A toy's gear motor drives a plastic gear through this part, which must let the gear click round either way above the motor's 0.10 N m and below 0.25 N m, where the gearbox strips. With z=0 at the gear's outer face and the motor toward −z, the 3 mm shaft ends at z=2.3 mm, its last 7 mm flattened to 2.5 mm; the gear has a 6.06 mm bore from z=−3.6 to −1.5 and, outside that, three sprung noses 120° apart, with 0.4 mm tips at radius 5.4 mm, 40° ramps, and barbs that reach inward from z=0.1. Two screw heads beside the shaft come in to radius 2.9 mm below z=−4; it runs greased, and 30,000 are needed a year.

The noses rub over this part at every slip, so it is steel. Its D bore, notches and steps all lie along one axis, which lets it be pressed and sintered to shape with no cutting.

The bore uses the whole 7 mm of flat, with 0.02 mm of play and a chamfer where the shaft enters. The flat drives the hub; retaining compound in the play keeps it on the shaft. A 6 mm journal centres the gear. Toward the motor it necks down to 5.2 mm, to pass between the screw heads.

Flush with the gear's outer face is a star, 11.6 mm across and 1.5 mm thick, for the barbs to hook over; the body runs on to the shaft's end. Nine notches suit three noses: all three seat together, every 40°. The notches are 0.1 mm deeper than the noses, which rest unstressed and lift 0.4 mm to pass the rim. I estimate the slip at 0.14 N m, still to be tested.

The part in CadQuery (millimetres):

```python
"""Clutch hub. Drawn in the gear's place; its journal and star run in silicone grease."""

import math
import cadquery as cq

FIT = 0.1  # the notches' extra depth, and the neck's taper
LEAD = 0.3  # lead-in chamfers
GEAR_W = 2.7
GEAR_END = 15.5
GEAR_WEB = 1.2
BRIDGE_IN = 6.05
NOSE_LIFT = 0.4
NOSE_TIP = 0.4
NOSE_RAMP = 40
STAR_R = 5.8
NOTCHES = 9
HUB_D = 6
HUB_NECK_D = 5.2
HUB_NECK_L = 0.7
BORE_PLAY = 0.02
SHAFT_D = 3
SHAFT_FLAT = 2.5
SHAFT_L = 9
FLAT_L = 7
MOTOR_X = 8.8
HUB_FOOT = MOTOR_X + SHAFT_L - FLAT_L - GEAR_END  # from the gear's face; the hub stops at the end of the shaft's flat


def tan(degrees):
    return math.tan(math.radians(degrees))


NOSE_R = STAR_R - NOSE_LIFT


def detent(deeper=0):
    """The plan of a nose on +x; deeper gives the notch that it sits in."""
    tip, base = NOSE_R - deeper, BRIDGE_IN + FIT
    narrow, wide = (NOSE_TIP / 2 + (r - NOSE_R) / tan(NOSE_RAMP) for r in (tip, base))
    return cq.Workplane("XY").polyline([(tip, narrow), (tip, -narrow), (base, -wide), (base, wide)]).close()


def star():
    thickness = GEAR_W - GEAR_WEB
    notch = detent(FIT).extrude(-thickness).val()
    notches = cq.Workplane("XY").polarArray(0, 0, 360, NOTCHES).eachpoint(lambda loc: notch.moved(loc))
    return cq.Workplane("XY").circle(STAR_R).extrude(-thickness).cut(notches)


def d_bore():
    """Fits the N20's 3 mm D shaft."""
    radius = (SHAFT_D + BORE_PLAY) / 2
    flat = SHAFT_FLAT + BORE_PLAY / 2 - SHAFT_D / 2
    half = math.sqrt(radius**2 - flat**2)
    return cq.Workplane("XY").moveTo(-half, flat).threePointArc((0, -radius), (half, flat)).close()


r, neck, end = HUB_D / 2, HUB_NECK_D / 2, HUB_FOOT + FLAT_L
hub = (
    cq.Workplane("XZ")
    .polyline([(0, HUB_FOOT), (neck, HUB_FOOT), (neck + FIT, HUB_FOOT + HUB_NECK_L), (r, HUB_FOOT + HUB_NECK_L), (r, end), (0, end)])
    .close()
    .revolve(360, (0, 0), (0, 1))
    .union(star())
    .cut(d_bore().extrude(FLAT_L, both=True))
)
hub = hub.newObject(hub.faces("<Z").val().innerWires()[0].Edges()).chamfer(LEAD)

result = hub
```
